Background: a vacuum interrupter breaks 12 kV inside a tank of insulating gas. This is its insulating body.

- End caps: drawn stainless cups with 1.5 mm rims, 64.5 mm outside. The rims face each other 106 mm apart and close on the part's two ends.
- Vapour shield: a thin steel tube, 54.0 outside, with a bead 57 across. The bead's underside must rest 44 mm above the lower end, and the tube be fixed there for good.
- Vacuum inside for life, gas at 1.4 bar absolute outside. No organic seals.
- 75 kV impulse between the caps.
- The next interrupter's axis is 115 mm away; keep 40 mm of gas between the two.
- Joints are made in a vacuum furnace.
- 1,800 a year.

Only a ceramic insulates, holds vacuum for decades and survives the furnace. Alumina does, and it can be metallised for brazing. The tube is pressed isostatically and fired. Both ends and the ledge are then ground, from 0.4 mm of stock, because firing alone is not accurate enough for a brazed joint.

The wall runs from 58 to 68 mm. A 64.5 mm rim stands in the middle of that 5 mm ring, with 1.75 mm on each side for the braze fillet. Pressure loads the wall with only 0.14 × 34/5 = 1 MPa. Neighbours keep 47 mm between them.

Inside, a ledge narrows the bore to 54.6 mm from 38 to 44 mm up. The shield's tube passes with 0.3 mm all round when cold, and its bead sits on top. A gap of 0.1 mm would be gone before the braze melts. At 800 °C the stainless tube has grown by 54 × 18.5e-6 × 780 = 0.78 mm and the alumina round it by 54.6 × 8e-6 × 780 = 0.34 mm, so the tube would be 0.24 mm too big for a 54.2 mm ledge and no braze would get in. The 54.6 mm ledge leaves 0.08 mm all round at that heat. On cooling the 0.8 mm tube yields, and pulls on the joint with only about 250 × 0.8/27 = 7 MPa. The ledge's underside slopes back to the bore.

The part in build123d (millimetres):

```python
"""Envelope."""

from functools import cache
from build123d import *

BOTTLE_D = 68
ENVELOPE_H = 106
SHIELD_GAP = 0.3  # all round when cold; the steel outgrows the alumina and leaves 0.08 for the braze
LEDGE_ZS = (38, 44)
SHIELD_T = 0.8
SHIELD_INSIDE = [(22.5, -32), (26.2, -32), (26.2, 0), (27.7, 2.5), (27.7, 4.5), (26.2, 7), (26.2, 16), (22.7, 20)]
LEDGE_D = 2 * (SHIELD_INSIDE[1][0] + SHIELD_T + SHIELD_GAP)


def turn(*profile, mode=Mode.ADD):
    """A closed (radius, z) profile, revolved about z; a third number rounds that corner."""
    with BuildSketch(Plane.XZ) as section:
        Polygon(*[p[:2] for p in profile], align=None)
        for r, z, radius in [p for p in profile if len(p) == 3]:
            fillet(section.vertices().sort_by_distance((r, z, 0))[0], radius)
    revolve(section.sketch, Axis.Z, mode=mode)


@cache
def make_envelope(stock=0):
    """stock: what is left for grinding on both ends and in the ledge."""
    bore, ledge, (low, high), top = 29, LEDGE_D / 2 - stock, LEDGE_ZS, ENVELOPE_H + stock
    with BuildPart() as part:
        turn((bore, -stock), (BOTTLE_D / 2, -stock), (BOTTLE_D / 2, top), (bore, top), (bore, high, 0.5), (ledge, high), (ledge, low), (bore, low - 2, 2))
    return part.part


result = make_envelope()
```
